At the back of a self-docking robot this part holds two brass charging bars where the dock's contacts meet them, and keeps them insulated at 29.2 V and 4 A. Its datum is the centre of the leads' 60 by 44 mm window in a steel panel, on the panel's rear face, which has M4 nuts 25 mm to each side and 36 mm above and below; the bars, 80 by 12 by 6 mm, lie level 12 mm above and below centre with their backs 42 mm out, tapped M4 at 32 mm to each side, and at 18 mm to one side for a lead's ring terminal 8.5 mm across, whose 4.5 mm barrel is bent towards the panel 7.5 mm nearer the middle. The outer shell leaves a 97 by 55 mm window round the part, leads come through the panel behind it, and 1,000 are required per year.

Live bars call for an insulator that does not feed a flame, so I mould it in ABS of grade V0.

It is a hollow box with 3 mm walls, open towards the panel so that the leads reach the bars. The face is 95 by 53 mm, about 1 mm clear of the window all round, and the sides widen by 1 degree towards the panel so that it leaves the mould. The rim is rounded by 4.5 mm outside and 1.5 mm inside, which keeps the wall even.

The panel's nuts lie above and below the box, so a 64 by 86 mm flange carries the four screws there. The bars are screwed on from behind through the face, and no screw head shows where the dock touches.

Behind each bar a slot of 18 by 10 mm lets the ring terminal lie on the brass itself. With plastic in that joint, creep would loosen it and the contact would heat.

CAD program (build123d, mm):

```python
"""Contact block. The origin is the brief's datum; z points out from the panel, and y runs upright."""

from math import radians, sin
from build123d import *

WALL = 3
DRAFT = 1
CORNER_R = WALL / 2
CLEAR = {3: 3.4, 4: 4.5, 5: 5.5, 6: 6.6, 8: 9, 10: 11}  # ISO 273 medium
BLOCK_SIZE = (96, 54)
BLOCK_FACE_Y = 237
BLOCK_SCREW = (25, 36)
BAR_PITCH = 24
BAR_SCREW_X = 32
BAR_TERMINAL_X = -18
TERMINAL_REACH = 7.5
TERMINAL_WAY = (18, 10)
BULKHEAD_Y = 195
FAR = 600
SIDES = (-1, 1)


def corners(x, y):
    return [(i * x, j * y) for j in SIDES for i in SIDES]


def slab(x=(-FAR, FAR), y=(-FAR, FAR), z=(-FAR, 2 * FAR)):
    (x0, x1), (y0, y1), (z0, z1) = sorted(x), sorted(y), sorted(z)
    return Solid.make_box(x1 - x0, y1 - y0, z1 - z0, Plane((x0, y0, z0)))


def inside_corners(part, room):
    """The sharp inside edges of a piece whose middles lie in a room."""
    normals, found = {}, ShapeList()
    for face in part.faces():
        for edge in face.edges():
            normal = face.normal_at(edge @ 0.5)
            if normals.setdefault(edge, normal).cross(normal).dot(edge % 0.5) > sin(radians(20)) and room.is_inside(edge @ 0.5):
                found.append(edge)
    return found


BLOCK_H = BLOCK_FACE_Y - BULKHEAD_Y


def block_body(inset):
    with BuildPart() as body:
        with BuildSketch(Plane.XY.offset(BLOCK_H - inset)):
            RectangleRounded(BLOCK_SIZE[0] - 1 - 2 * inset, BLOCK_SIZE[1] - 1 - 2 * inset, 7 - inset)
        extrude(amount=-BLOCK_H, taper=-DRAFT)
    return body.part


with BuildPart() as block:
    with BuildSketch():
        RectangleRounded(2 * BLOCK_SCREW[0] + 14, 2 * BLOCK_SCREW[1] + 14, 7)
        with Locations(*corners(*BLOCK_SCREW)):
            Circle(CLEAR[4] / 2, mode=Mode.SUBTRACT)
    extrude(amount=WALL)
    add(block_body(0))
    add(block_body(WALL), mode=Mode.SUBTRACT)
    fillet(inside_corners(block.part, slab(z=(WALL, BLOCK_H))), CORNER_R)
    fillet(block.edges().group_by(Axis.Z)[-1], CORNER_R + WALL)
    with Locations(*[(x, y, BLOCK_H) for x, y in corners(BAR_SCREW_X, BAR_PITCH / 2)]):
        Hole(CLEAR[4] / 2, WALL)
    with BuildSketch(Plane.XY.offset(BLOCK_H)):  # each lead's terminal lies on the bar itself
        with Locations(*[(BAR_TERMINAL_X + TERMINAL_REACH / 2 - 1, j * BAR_PITCH / 2) for j in SIDES]):
            SlotOverall(*TERMINAL_WAY)
    extrude(amount=-WALL, mode=Mode.SUBTRACT)

result = block.part
```
